- A folding arm of a small aircraft must click into place when open and when folded. This piece supplies the click.
- Datum: the arm's pivot axis.
- Hub: ABS, 6.5 mm in radius. Two notches 120° or 122° apart are 0.45 mm deep, 0.6 mm wide at the bottom, with flanks at 55°.
- Two holders on the fixed body stand beside the hub. Their inner edges are 19.2 mm apart and their closed ends 21.2 mm. The piece's face toward the hub lies 6.85 mm from the axis, and the holders' backs are set to suit its thickness.
- Height between the holders' floor and the roof that other parts form over them: 5.9 mm. The holders themselves reach 3 mm up from the floor.
- The hub has 0.1 mm of sideways play to take up.
- Holding torque: about 0.1 N m wanted; the motor on the arm reacts with up to 12 mN m.
- Life: some thousands of clicks, dry.
- Four per aircraft, 400,000 a year.

The click needs a spring that also slides on ABS without grease. Acetal does both, so spring and nose are one moulding: a strip 21 x 5.8 x 1.2 mm, held at both ends, with the nose in the middle.

The nose stands 1.05 mm proud. That is 0.35 mm to reach the hub, 0.45 mm for the notch and 0.25 mm of preload. After the hub's play, the strip is bent 0.15 mm in a notch and 0.6 mm between notches.

On free ends the largest strain is 6 x 0.6 x 1.2/19.2² = 1.2%, which acetal stands for repeated bending. With a modulus of 2,700 MPa the force is about 9.2 N. The nose's rounded tip ends the 55° flank 0.085 mm sooner, at a bend of 0.515 mm and 7.9 N. With friction of 0.2 that gives 7.9 x 2.3 x 6.5 = 118 N mm, or 0.12 N m. This is nearly ten times the motor's reaction and meets the 0.1 N m wanted. The force grows with the cube of the thickness, so a strip of 0.9 mm would give 118 x (0.9/1.2)³ = 50 N mm, only half of what is wanted. The strip's thickness lies on the side away from the hub, which puts the holders' backs 8.05 mm from the axis. The true torque depends on friction and on how firmly the ends are held, and is to be tested.

Rounding the nose's tip to 0.2 mm eases its entry.

The part in build123d (millimetres):

```python
"""Detent leaf. A strip held at both ends; its nose, on +x, clicks into the hub's notches.

The origin is in the middle of the strip's face toward the hub, at its lower edge; the arm's pivot axis stands at x = 6.85.
"""

import math
from build123d import *

LEAF_L = 21
LEAF_T = 1.2  # the holding torque grows with its cube
LEAF_H = 5.8
LEAF_GAP = 0.35
DETENT_TIP, DETENT_FLANK, DETENT_DEEP, DETENT_PRELOAD = 0.6, 55, 0.45, 0.25  # 0.1 of the preload takes up the hub's play


def detent_tooth(x, height):
    """Plan of the leaf's nose and of the hub's notches: the tip lies at x and points to +x."""
    half = DETENT_TIP / 2 + height / math.tan(math.radians(DETENT_FLANK))
    return [(x - height, -half, 0), (x, -DETENT_TIP / 2, 0), (x, DETENT_TIP / 2, 0), (x - height, half, 0)]


nose = LEAF_GAP + DETENT_DEEP + DETENT_PRELOAD
with BuildPart() as leaf:
    with BuildSketch() as plan:
        Polygon(*(corner[:2] for corner in detent_tooth(nose, nose)), align=None)
        fillet(plan.vertices().group_by(Axis.X)[-1], 0.2)
        with Locations((-LEAF_T / 2, 0)):
            Rectangle(LEAF_T, LEAF_L)
    extrude(amount=LEAF_H)

result = leaf.part
```
